A palletizing robot stands on a welded steel frame with four legs. This leg also has the supply cable running down its outside. Heights count from its lower end.

- It stands on a 12 mm foot plate, braced by a gusset 65 mm high on each face, and carries the top plate, whose underside is at 520 mm.
- Cross rails, 70 mm square, are welded to two adjacent faces, centred at 198 and 485 mm.
- On one of the two free faces sits a cable guide, 56 mm long and 2 mm thick, with two holes for M5 screws 36 mm apart, one above the other. Its middle is at 180 mm.
- In a crash of the arm the leg takes 10 kN along its length; the robot's turning adds 1.8 kN sideways at the top.
- Indoor packing hall; the frame is painted after welding.
- 300 a year.

The leg has fixed ends, four rails to carry and a guide to hold, so a plain length of stock will do. I take 80 mm square tube in S235, which welds readily, and saw it to 520 mm. It is 10 mm wider than the rails.

The wall is 5 mm. The section is about 1,400 mm², so 10 kN gives 10,000 / 1,400 = 7 MPa. The sideways load bends the leg, at worst across its corners, where the section modulus is about 25,000 mm³. Even with no help from the rails that gives 1,800 × 520 / 25,000 = 37 MPa at the foot. Together they make 44 MPa, and S235 yields at 235. Strength is no issue, and the wide section keeps the stand stiff against the sideways load.

The same 5 mm decides how the guide is held. An M5 thread has a pitch of 0.8, so the wall gives six full turns, and the screws need no nut inside a tube that is closed by welding. Two threads are tapped through one face at 162 and 198 mm, in a jig, before the frame is welded.

CAD program (FreeCAD, mm):

```python
"""Guide leg. The leg down which the supply cable runs."""

import FreeCAD as App
import Part
from FreeCAD import Vector

STAND_H = 550
LEG = 80
LEG_WALL = 5
LEG_R = 12
TOP_T = 18
FOOT_T = 12
LEG_GUIDE_Z = 180
LEG_L = STAND_H - TOP_T - FOOT_T
GUIDE_PITCH = 36


def along(about, pitch):
    return [(about[0] + s * pitch / 2, about[1]) for s in (-1, 1)]


def on(points, z, frame):
    """Places on a face at height z."""
    return [frame * App.Placement(Vector(x, y, z), App.Rotation()) for x, y in points]


def bore(shape, places, d, depth):
    """A flat-bottomed hole under each place."""
    for place in places:
        hole = Part.makeCylinder(d / 2, depth, Vector(0, 0, -depth))
        shape = shape.cut(hole.transformed(place.toMatrix()))
    return shape


def rounded_bar(size, r, length):
    bar = Part.makeBox(size, size, length, Vector(-size / 2, -size / 2, 0))
    corners = [e for e in bar.Edges if e.BoundBox.ZLength > length / 2]
    return bar.makeFillet(r, corners)


def tube(size, wall, r, length):
    outer = rounded_bar(size, r, length)
    inner = rounded_bar(size - 2 * wall, r - wall, length)
    return outer.cut(inner)


def make_leg():
    return tube(LEG, LEG_WALL, LEG_R, LEG_L)


LEG_GUIDE = App.Placement(Vector(LEG / 2, 0, LEG_GUIDE_Z), App.Rotation(Vector(0, 1, 0), 90))

leg = make_leg()
leg = bore(leg, on(along((0, 0), GUIDE_PITCH), 0, LEG_GUIDE), 5, LEG_WALL)

result = leg
Part.show(result)
```
